Two motor leads, 7 and 6 mm thick, run in an open recess along a robot's forearm and then cross to the moving wrist in a 16 mm sleeve. Cover the recess where cartons could catch the leads, and hold the sleeve's near end.

Datum: elbow axis, x negative towards the wrist, y outward. The forearm's face lies at y 24. Its edges are 45 mm above and below the centreline at x -140, and 36 mm at x -304; cover that length. It has M4 threads at x -150, -222 and -294, at 38.5, 34.6 and 30.8 mm above and below the centreline.

The sleeve's clamp is 34 mm wide, 14 long and 22 high, with two M4 screws 24 mm apart across the sleeve. It must hold the sleeve's middle at x -370, y 39, heading to the wrist and 25° outward. Only the leads' own tug acts on it. 300 a year.

One piece of sheet can do both jobs: a flat cover, and a tongue that carries the clamp. I cut it by laser from 1.9 mm DC01, with one bend, and powder coat it.

The flat part follows the forearm's taper 1.5 mm inside its edges, so no sheet edge overhangs to catch a carton. Six 4.5 mm holes match the threads.

Beyond x -304 the sheet narrows to a 34 mm tongue, the width of the clamp. It bends outward by 25° at x -312 and runs on for 67 mm. The clamp hangs on its underside, 59 mm from the bend, which puts the sleeve at the asked place and angle. The leads pass under the cover and straight into the sleeve without a kink, and the tongue shields them on the outside.

Two 4.5 mm holes, 24 mm apart across the tongue, take the clamp's screws.

The part in CadQuery (millimetres):

```python
"""Channel cover. x is the brief's; z points outward from the forearm's face, the brief's y 24; y points down from the centreline."""

import math
import cadquery as cq

FAR = (0, 1, 0)
FRONT = (-1, 0, 0)
CLEAR = {3: 3.4, 4: 4.5, 5: 5.5, 6: 6.6, 8: 9, 10: 11}  # ISO 273, medium


def polar(r, angle):
    return r * math.cos(math.radians(angle)), r * math.sin(math.radians(angle))


FOREARM = 535
SHEET = 1.9
CLAMP_ACROSS, CLAMP_PITCH, CLAMP_SCREW = 34, 24, 4  # for the J4 leads' sleeve over the wrist's pivot
BEAM_TIP = 24
BEAM_ROOT = 45
BEAM_ROOT_X = -140
CHANNEL_X = (-140, -304)  # the cable channel's cover
TONGUE_ROOT, TONGUE_ANGLE, TONGUE_L, TONGUE_CLAMP = CHANNEL_X[1] - 8, 25, 67, 59  # it ends in a tongue that rises outward, and carries the sleeve's clamp


def beam_edge(x):
    return BEAM_TIP + (BEAM_ROOT - BEAM_TIP) * (x + FOREARM) / (BEAM_ROOT_X + FOREARM)


CHANNEL_POINTS = [(x, side * (beam_edge(x) - 6)) for x in (CHANNEL_X[0] - 10, sum(CHANNEL_X) / 2, CHANNEL_X[1] + 10) for side in (1, -1)]
BEND_R = 2


def bent_strip(root, length, angle):
    """The side of a sheet that runs along x to its root, and is bent there, upward. The length is the underside's."""
    (run, rise), across = polar(length, angle), polar(SHEET, angle + 90)
    return [(0, 0), (root, 0), (root + run, rise), (root + run + across[0], rise + across[1]), (root - SHEET * math.tan(math.radians(angle / 2)), SHEET), (0, SHEET)]


TONGUE_START = TONGUE_ROOT + 3  # where the flat part hands over to the bent one


def channel_outline(tip):
    """The cover with its tongue laid flat, as far as x = tip."""
    half = [*[(x, beam_edge(x) - 1.5) for x in CHANNEL_X], (CHANNEL_X[1], CLAMP_ACROSS / 2), (tip, CLAMP_ACROSS / 2)]
    return [*half, *[(x, -y) for x, y in half[::-1]]]


sheet = (
    cq.Workplane("XY")
    .polyline(channel_outline(TONGUE_START))
    .close()
    .extrude(SHEET)
    .edges("|Z and (not <X)")
    .fillet(3)
)
holes = cq.Workplane("XY").pushPoints(CHANNEL_POINTS).circle(CLEAR[4] / 2).extrude(SHEET)
sheet = sheet.cut(holes)

side = cq.Plane(origin=(TONGUE_START, -CLAMP_ACROSS / 2, 0), xDir=FRONT, normal=FAR)
bend_top = (TONGUE_ROOT + SHEET * math.tan(math.radians(TONGUE_ANGLE / 2)), 0, SHEET)
tongue = (
    cq.Workplane(side)
    .polyline(bent_strip(TONGUE_START - TONGUE_ROOT, TONGUE_L, TONGUE_ANGLE))
    .close()
    .extrude(CLAMP_ACROSS)
    .edges(cq.selectors.NearestToPointSelector((TONGUE_ROOT, 0, 0)))
    .fillet(BEND_R + SHEET)
    .edges(cq.selectors.NearestToPointSelector(bend_top))
    .fillet(BEND_R)
)

# the clamp's seat, on the tongue's underside
run, rise = polar(TONGUE_CLAMP, TONGUE_ANGLE)
up, along = polar(1, TONGUE_ANGLE)
seat = cq.Plane(origin=(TONGUE_ROOT - run, 0, rise), xDir=FAR, normal=(along, 0, up))
clamp_holes = (
    cq.Workplane(seat)
    .pushPoints([(-CLAMP_PITCH / 2, 0), (CLAMP_PITCH / 2, 0)])
    .circle(CLEAR[CLAMP_SCREW] / 2)
    .extrude(SHEET)
)

result = sheet.union(tongue).cut(clamp_holes)
```
